Draw together the two jaws of a split ring on a battery post, and let the fitter do it with one spanner on the nut: that is this part's whole job. From the seat on the first jaw, the far jaw's outer face is 19 mm away, and both have 8.5 mm clearance holes. An M8 nut, 5 mm high, goes on beyond. Beside the first seat a shoulder stands 2.9 mm high, its face 6.7 mm from the hole's axis, to keep this part from turning. The nut gets 6 N m, which gives 3.7 kN. Each seat moves in by up to 0.85 mm and tilts about 3°, so the pull can act 5.5 mm off centre. The place is damp and acid; 300,000 are needed a year.

Off-centre pull governs here: 3.7 kN x 5.5 mm is 20 N m, or about 640 MPa in an M8 thread, with 100 MPa of tension on top. That calls for class 8.8. Even then the skin may yield in the worst case, while a soft bolt would keep bending.

It is cold headed from 23MnB4 wire, trimmed square, thread rolled, hardened and zinc plated.

The head is 12.5 mm square, so its flat lies 0.45 mm from the shoulder and its corners, 8.6 mm out, cannot pass. At 4 mm thick it stands above the shoulder. The radius under it is 0.2 mm, which fits the hole's 0.25 mm clearance.

The length of 27 mm covers 19 mm of jaws, 5 mm of nut and 3 mm over. The thread is 13 mm long and starts 14 mm from the head, so the nut still has thread to run on when the jaws have closed by 1.7 mm.

The part in CadQuery (millimetres):

```python
"""Bolt."""

from math import radians, tan
import cadquery as cq

BOLT_D = 8
BOLT_L = 27
SQUARE_AF, SQUARE_H, SQUARE_R = 12.5, 4, 0.5
SQUARE_FLAT_D, SQUARE_CHAMFER = 12.2, 20
UNDERHEAD_R = 0.2
TIP_CHAMFER = 0.8


def slope(angle):
    return tan(radians(angle))


cone = (
    cq.Workplane("XZ")
    .polyline(
        [
            (0, 0),
            (SQUARE_FLAT_D / 2 + SQUARE_H / slope(SQUARE_CHAMFER), 0),
            (SQUARE_FLAT_D / 2, SQUARE_H),
            (0, SQUARE_H),
        ]
    )
    .close()
    .revolve(360, (0, 0, 0), (0, 1, 0))
)
head = (
    cq.Workplane("XY")
    .rect(SQUARE_AF, SQUARE_AF)
    .extrude(SQUARE_H)
    .edges("|Z")
    .fillet(SQUARE_R)
    .intersect(cone)
)
shank = (
    cq.Workplane("XY")
    .circle(BOLT_D / 2)
    .extrude(-BOLT_L)
    .faces("<Z")
    .edges()
    .chamfer(TIP_CHAMFER)
)
bolt = (
    head.union(shank)
    .edges(cq.selectors.NearestToPointSelector((0, 0, 0)))
    .fillet(UNDERHEAD_R)
)

result = bolt
```
